Where a detachable wing meets the fuselage of a small aircraft, a 2 mm seam stays open. This part closes it against rain and dust.

1. The wing's root face has a chord of 240. Its corners (aft, up) are (187, 12), (110, 22), (53, 22), (17, 14), (4, 7), (-1, 0), (4, -7), (19, -12) and (67, -15), and its trailing edge is 1.8 thick. The corners are rounded, in the same order, to radii of 450, 280, 130, 34, 7, 2.8, 5, 32 and 220.
2. Through the seam pass a 20 mm tube at (85, 8), an 8 mm stud at (61, 4), a plug 38 long and 12 high at (129, 3), and an 8 mm pin at (175, 3). None may be touched.
3. The wing is drawn in by a hand-turned pin, which can spare about 80 N for the seal.
4. It stays on the wing through many fittings, up to 55 °C.

There are two wings per aircraft and 40 aircraft a year: 80 pieces, left and right.

A seal squeezed by hand has to be soft and narrow. I cut it from closed-cell foam sheet, which takes up no water and needs only a simple flat cut.

The sheet is 3 mm thick, so the 2 mm seam squeezes it by a third. At an estimated 60 N it stays within what the pin can spare.

The outline follows the root section 0.2 mm inside its edge, and the band is 2.5 mm wide. The large tube sets that width: its top is at 18 mm, and the band's inner edge there is at about 19.3 mm.

One opening from 12 to 200 mm behind the leading edge clears tube, stud, plug and pin together. The nose and the last stretch are left solid, which gives more area for glue. The gasket stops at 223 mm, where the section is only about 7 mm high.

A flat piece can be turned over, so one shape serves both wings.

The model, in CadQuery:

```python
"""Wing gasket."""

import math
import cadquery as cq

WING_FOIL = ((78, 5.1, 450), (46, 9.1, 280), (22, 9.3, 130), (7, 6, 34), (1.7, 2.9, 7), (-0.3, 0, 2.8), (1.8, -2.8, 5), (8, -5, 32), (28, -6.4, 220))
WING_CHORD = 240
WING_EDGE = 0.9
GASKET_T = 3
GASKET_W = 2.5
WING_ROOT = dict(stud=(61, 4), plug=(129, 3), pin=(175, 3))  # y, z of what stands out of the root


def foil(table, chord, edge, inset=0):
    """A wing section as lines and arcs, from the trailing edge over the top and back."""
    points = [cq.Vector(chord, edge), *(cq.Vector(u * chord / 100, v * chord / 100) for u, v, _ in table), cq.Vector(chord, -edge)]
    ways = [(b - a).normalized() for a, b in zip(points, points[1:])]
    inward = [cq.Vector(-way.y, way.x) * inset for way in ways]
    # an inner outline ends before its two sides meet
    short = 2 * (inset + 0.6 - edge) / (ways[0].y + ways[-1].y) if inset > edge else 0
    first = points[0] + inward[0] + ways[0] * short
    last = points[-1] + inward[-1] - ways[-1] * short

    outline = cq.Workplane("YZ").moveTo(first.x, first.y)
    for k, (_, _, radius) in enumerate(table):
        reach = radius * math.tan(ways[k].getAngle(ways[k + 1]) / 2)
        start = points[k + 1] - ways[k] * reach + inward[k]
        end = points[k + 1] + ways[k + 1] * reach + inward[k + 1]
        outline = outline.lineTo(start.x, start.y).tangentArcPoint((end.x, end.y), relative=False)
    return outline.lineTo(last.x, last.y).close()


def block(y0, y1, height):
    return cq.Workplane("XY").box(18, y1 - y0, height, centered=(True, False, True)).translate((0, y0, 0))


open_to = WING_ROOT["pin"][0] + 25

opening = (
    foil(WING_FOIL, WING_CHORD, WING_EDGE, 0.2 + GASKET_W)
    .extrude(2, both=True)
    .intersect(block(0.05 * WING_CHORD, open_to, 60))
)

result = (
    foil(WING_FOIL, WING_CHORD, WING_EDGE, 0.2)
    .extrude(GASKET_T / 2, both=True)
    .cut(block(0.93 * WING_CHORD, 300, 18))
    .cut(opening)
)
```
